The front wall of a see-through dog crate surrounds its door. It stands between two tray plates 426 mm apart, in channels at least 6.5 mm wide and 38 mm deep. Measured from its lower edge and vertical centreline, the door is 320 x 302 mm with 6 mm corners, centred 193 mm up and flush with the frame. The corner axes lie 219.5 mm to either side, and the wall must stay 0.5 mm clear of them. At the left one a hinge leaf is cemented inside. At the right one a slide-on profile hooks a barb 2 mm high into the outer face, its square side 11.3 mm from the wall's edge. Two latch guides are held by M3 screws from inside, 170 and 186 mm right, at heights of 110 and 294 mm, and each pulls outward with 47 N. Above the door the wall should let air in. 300 are made yearly, without moulds.

Flush with the door and free in a 6.5 mm channel means 6 mm sheet. I rout it from clear cast acrylic in one piece, since joints at the opening's corners would show and could crack. It measures 438 x 426 mm.

The opening is the door plus 2 mm all round, 324 x 306 mm with 8 mm corners. That leaves 40 mm below, just above the tray's lip, 80 mm above and a 57 mm upright on each side. A slot of 264 x 6 mm over the door gives air and stays clear of the upper lip.

Along the right edge a groove 6 mm wide and 2 mm deep starts 11 mm in, which gives the barb 0.3 mm of play. The screw holes are 3.5 mm. As a beam between the trays' lips, the upright sees about 16 MPa at the upper guide, with holes and groove taken off. All outline edges are chamfered by 1 mm on both faces, which also leads the wall into its channels.

CAD program (CadQuery, mm):

```python
"""Front frame."""

from math import copysign
import cadquery as cq

WIDTH = 470
HEIGHT = 438
T = 6  # cast sheet, accepted from 5.6 to 6.35
EASE = 1  # chamfer on both faces of walls, door and vents; it also leads the walls into the trays and the slide-on hinges
LIP_PLAY = 0.5  # outside a wall; the thickest sheet leaves 0.15
KNUCKLE_R = 3
INNER_Y = WIDTH / 2 - 2 * T - LIP_PLAY
CORNER_Y = INNER_Y - KNUCKLE_R
FOLD_GAP = 1
WALL_H, WALL_R = HEIGHT - 2 * T, 2
END_W = 2 * CORNER_Y - FOLD_GAP
SLOT_W = 6
GROOVE_IN, GROOVE_W, GROOVE_DEPTH = 11, 6, 2  # along each free edge, under the slide-on hinge's jaw
DOOR_W, DOOR_H, DOOR_R, DOOR_Z, DOOR_GAP = 320, 302, 6, 199, 2
FRAME_SLOT_L, FRAME_SLOT_Z = 264, 388
SCREW_SPAN = 16
SCREW_UP = 16
SCREW_HOLE_D = 3.5
GUIDE_Y, LATCH_ZS = 178, (284, 100)


def screw_places(y):
    """Centres of the screws of the two latch guides at y, from the wall's lower edge."""
    return [(y + side * SCREW_SPAN / 2, z + SCREW_UP - T) for z in LATCH_ZS for side in (-1, 1)]


def eased(sheet):
    """A piece of sheet with every edge chamfered on both faces."""
    return sheet.faces("|Z").edges().chamfer(EASE)


def groove(edge_x):
    """For the slide-on hinge's barb, in the outer face beside the edge at edge_x."""
    x = edge_x - copysign(GROOVE_IN + GROOVE_W / 2, edge_x)
    return cq.Workplane("XY", origin=(x, WALL_H / 2, T)).box(GROOVE_W, WALL_H, 2 * GROOVE_DEPTH)


doorway = (
    cq.Workplane("XY", origin=(0, DOOR_Z - T, 0))
    .rect(DOOR_W + 2 * DOOR_GAP, DOOR_H + 2 * DOOR_GAP)
    .extrude(T)
    .edges("|Z")
    .fillet(DOOR_R + DOOR_GAP)
)
slot = cq.Workplane("XY", origin=(0, FRAME_SLOT_Z - T, 0)).slot2D(FRAME_SLOT_L, SLOT_W).extrude(T)
outline = (
    cq.Workplane("XY")
    .box(END_W, WALL_H, T, centered=(True, False, False))
    .edges("|Z")
    .fillet(WALL_R)
    .cut(doorway)
    .cut(slot)
)
screw_holes = cq.Workplane("XY").pushPoints(screw_places(GUIDE_Y)).circle(SCREW_HOLE_D / 2).extrude(T)

result = eased(outline).cut(groove(END_W / 2)).cut(screw_holes)
```
